One beam runs fore and aft along each side of a spraying drone's centre frame, between corner brackets whose tongues enter its ends by 55 mm and stand 500 mm apart at their shoulders. From the beam's middle, positive aft, it carries a tank screw at 8 mm, a divider at 110 mm and a battery guide at 142 mm on its inner side, the last two by M4 screws 18 mm above and below its axis, and an antenna mount on its outer side at -156 mm, on a 30 x 36 mm pattern of M3 threads. A rotor at each end lifts with 345 N, 670 mm from the middle, and uneven rotors twist the beam with up to 135 N m. Power leads and a hose must pass along its inside, outdoors in the wet. The yearly need is 1,000, and one design should fit both sides.

Twist decides the section: it has to be closed, and hollow for the leads. A 50 x 25 mm box of 6061-T6 with 3 mm walls, sawn to 500 mm, drilled and anodised, takes 135 N m at about 22 MPa of shear. Bending is worst at the holes 110 mm aft, where 345 N x 0.56 m = 193 N m on 4.1 cm³ gives 47 MPa.

Screws that cross the box would crush it and leave threads among the leads. So the outer wall has 4.5 mm holes and the inner wall 7.2 mm ones, which let a 7 mm spacer sleeve through to bear on the outer wall from inside. The tongues' screws pass 5.5 mm holes at 205 and 235 mm from the middle, in the outer wall only. The antenna mount gets four M3 threads and a 6 mm hole for its lead. All holes lie evenly about the beam's axis, so the same beam turned over fits the other side.

The model, in build123d:

```python
"""Side beam."""

from build123d import *

BEAM_H, BEAM_W = 50, 25
BEAM_WALL = 3
SIDE_END = 250
SIDE_SCREWS = (205, 235)
BEAM_ROW = 18  # the upper and lower screw rows
TANK_SCREW_X = 8
BEAM_SLEEVE = (4.3, 7, BEAM_W - BEAM_WALL)  # round each screw that crosses a side beam: carries its clamp and keeps its thread off the leads
DIVIDER_SCREW_X = 110
GUIDE_X = 142
ANTENNA_X = -156
ANTENNA_PITCH = 30
LEAD_GROMMET = (6, 4, 9, 1.5)
DOWN = (Align.CENTER, Align.CENTER, Align.MAX)
CUT = Mode.SUBTRACT


def both(x, y):
    """The four places mirrored about both axes."""
    return [(i * x, j * y) for i in (1, -1) for j in (1, -1)]


def facing(at, way):
    """A place whose z axis points along way."""
    return Plane(at, z_dir=way).location


def bore(d, depth, *places, tap=False):
    """Holes that go down the z axis of each place. A blind tapped one has its tap drill's run-out below the thread."""
    with Locations(*places):
        Cylinder(d / 2, depth, align=DOWN, mode=CUT)
        if tap:
            Cylinder((d - PITCH[d]) / 2, depth + 3 * PITCH[d], align=DOWN, mode=CUT)


PITCH = {3: 0.5, 4: 0.7, 5: 0.8, 6: 1, 8: 1.25}


def side_beam_holes():
    """Place, diameter, and whether it is tapped. The outer wall faces +y."""
    def outer(x, z=0):
        return facing((x, BEAM_W / 2, z), (0, 1, 0))

    crossing = [(x, z) for x in (DIVIDER_SCREW_X, GUIDE_X) for z in (BEAM_ROW, -BEAM_ROW)] + [(TANK_SCREW_X, 0)]
    return ([(outer(s * x), 5.5, False) for x in SIDE_SCREWS for s in (1, -1)] + [(outer(*at), 4.5, False) for at in crossing]
            + [(facing((x, -BEAM_W / 2, z), (0, -1, 0)), BEAM_SLEEVE[1] + 0.2, False) for x, z in crossing]
            + [(outer(ANTENNA_X + x, z), 3, True) for x, z in both(ANTENNA_PITCH / 2, BEAM_ROW)] + [(outer(ANTENNA_X), LEAD_GROMMET[0], False)])


with BuildPart() as beam:
    with BuildSketch(Plane.YZ):
        RectangleRounded(BEAM_W, BEAM_H, 1)
        Rectangle(BEAM_W - 2 * BEAM_WALL, BEAM_H - 2 * BEAM_WALL, mode=CUT)
    extrude(amount=SIDE_END, both=True)
    for at, d, _ in side_beam_holes():
        bore(d, BEAM_WALL, at)

result = beam.part
```
